A switch shaft stops at three positions, 90° apart, and a cam on it must press one of three microswitches at each. Heights are in mm above the foot of the shaft's square, where the cam sits.

- Shaft: 13.95 square, its corners rounded to 19.05 diameter. A disc lies on top of the cam at height 14 and must be held there.
- Rollers: one to the right of the shaft, one above and one below. Each is 4.8 in diameter and 4.4 wide, centred at height 2.9.
- A roller is free when its inner edge is 19.6 from the shaft's axis, and pressed at 21.2. Its lever can give about 0.5 more.
- Each switch should change about 7° before its position. The switches may sit 0.5 out of place, which should shift that point by no more than about 2°.
- Greaseless, indoors, up to 50 °C. 1,500 pieces a year.

Acetal runs dry against the rollers, and one moulding can be cam, hub and spacer together.

The drum has a radius of 19.5 mm, 0.1 mm inside the free rollers. A single lobe rises to 21.2 mm and presses one switch at a time. It has a dwell of 2° to each side, which the 1 mm rounding of its corners cuts to 1.0°, then ramps at 40°. The steep ramps limit the effect of a misplaced switch: on the ramp, 0.5 mm at the roller moves the switching point by about 2°. A gentler slope would move it further.

The dwell is this short for the sake of the lift that is left 7° before the position. With 3.5° to each side the roller's inner edge is already at 20.8 mm there, on the lobe's rounded corner, and only 0.4 mm of lift is left: a switch that changes there but sits 0.5 mm too far out never changes. With 2° the edge is at 20.4 mm, and 0.8 mm is left. The switches' designer is asked for ones that change at this point, which is half their travel. They then change 7° early, and 0.5 mm either way shifts that by about 2°.

The rim is 8 mm high, so the rollers run wholly on it. Rim and web are 2.5 mm thick, with the underside cored out, which keeps the sections even as they cool.

A square hub runs the full 14 mm height and carries the disc above. Its hole is 14.25 mm at the foot and, with half a degree of draft, 14.0 mm at the top. It leaves the mould freely and still sits closely on the shaft at one end.

CAD program (FreeCAD, mm):

```python
"""Limit cam. A drum on a web, with two steep ramps up to a short dwell; its square hub reaches up to the lock disc."""

import math
import FreeCAD as App
import Part
from FreeCAD import Vector


def polar(r, angle, about=(0, 0)):
    a = math.radians(angle)
    return about[0] + r * math.cos(a), about[1] + r * math.sin(a)


PLATE = 2.66
DRAFT = 1
SMALL_ROOT = 2.5
MOULD_ROOT = 0.7
DECKS = [240, 108]  # distances from the wall behind the switch; the first sets the height of the square's foot
SQUARE = 14
MAIN_BUSH_H = 1.5
MECH_OUT = 27
MECH_INSET = 23
MECHS = [DECKS[0] - MECH_INSET, DECKS[1] + MECH_INSET]
SWITCH_PLATE_H = MECHS[0] + MECH_OUT
SWITCH_FLOOR = SWITCH_PLATE_H + PLATE
STACK_PLAY = 0.8
SQUARE_H = SWITCH_FLOOR + MAIN_BUSH_H + STACK_PLAY
CAM_R, CAM_LOBE, CAM_NOSE, CAM_THICK, CAM_WALL = 19.5, 21.2, 1, 8, 2.5
CAM_DWELL, CAM_RAMP = 2, 40  # degrees to each side before the corners are rounded, and of slope: on the ramp, 0.5 at the roller moves the trip by 2 degrees
CAM_SQUARE, CAM_SQUARE_CORNER = SQUARE + 0.25, 0.9
LOCK_H = 263


def section(arcs, z, inset=0):
    """A wire of arcs (centre, radius, from, to) and the lines between them; a hollow arc has a negative radius."""
    runs = [[Vector(*polar(r - inset, a, centre), z) for a in (start, (start + end) / 2, end)]
            for centre, r, start, end in arcs]
    edges = []
    for run, following in zip(runs, runs[1:] + runs[:1]):
        edges.append(Part.Arc(*run).toShape())
        if run[2].distanceToPoint(following[0]) > 1e-6:
            edges.append(Part.makeLine(run[2], following[0]))
    return Part.Wire(edges)


def drafted(arcs, z, length, draft):
    """A solid from height z, up or down by length, that narrows on its way."""
    inset = abs(length) * math.tan(math.radians(draft))
    return Part.makeLoft([section(arcs, z), section(arcs, z + length, inset)], True, True)


def rounded_square(width, corner):
    c = width / 2 - corner
    centres = [(c, c), (-c, c), (-c, -c), (c, -c)]
    return [(centre, corner, 90 * i, 90 * i + 90) for i, centre in enumerate(centres)]


height, web = LOCK_H - SQUARE_H, CAM_THICK - CAM_WALL / 2

# The ramp's normal, its distance from the axis, and the directions of the nose and root centres
normal = 90 - CAM_RAMP
reach = CAM_LOBE * math.cos(math.radians(CAM_RAMP - CAM_DWELL))
nose = normal + math.degrees(math.acos((reach - CAM_NOSE) / (CAM_LOBE - CAM_NOSE)))
root = normal + math.degrees(math.acos((reach + SMALL_ROOT) / (CAM_R + SMALL_ROOT)))
plan = [
    (polar(CAM_R + SMALL_ROOT, root), -SMALL_ROOT, root, normal),
    (polar(CAM_LOBE - CAM_NOSE, nose), CAM_NOSE, normal, nose),
    ((0, 0), CAM_LOBE, nose, 180 - nose),
    (polar(CAM_LOBE - CAM_NOSE, 180 - nose), CAM_NOSE, 180 - nose, 180 - normal),
    (polar(CAM_R + SMALL_ROOT, 180 - root), -SMALL_ROOT, 180 - normal, 180 - root),
    ((0, 0), CAM_R, 180 - root, 360 + root),
]
part = drafted(plan, 0, CAM_THICK, DRAFT / 2)

pocket_r, pocket_h = CAM_R - CAM_WALL, CAM_THICK - CAM_WALL
part = part.cut(Part.makeCone(pocket_r, pocket_r - pocket_h * math.tan(math.radians(DRAFT)), pocket_h))

hub = rounded_square(SQUARE + 2 * CAM_WALL, CAM_WALL)
for length in (-web, height - web):
    part = part.fuse(drafted(hub, web, length, DRAFT)).removeSplitter()

# The notches on both faces of the web, without the drum's outer rim
inside_corners = [
    e for e in part.Edges
    if all(min(abs(v.Z - pocket_h), abs(v.Z - CAM_THICK)) < 1e-4 and math.hypot(v.X, v.Y) < pocket_r
           for v in e.Vertexes)
]
part = part.makeFillet(MOULD_ROOT, inside_corners)

part = part.cut(drafted(rounded_square(CAM_SQUARE, CAM_SQUARE_CORNER), 0, height, DRAFT / 2))

result = part
Part.show(result)
```
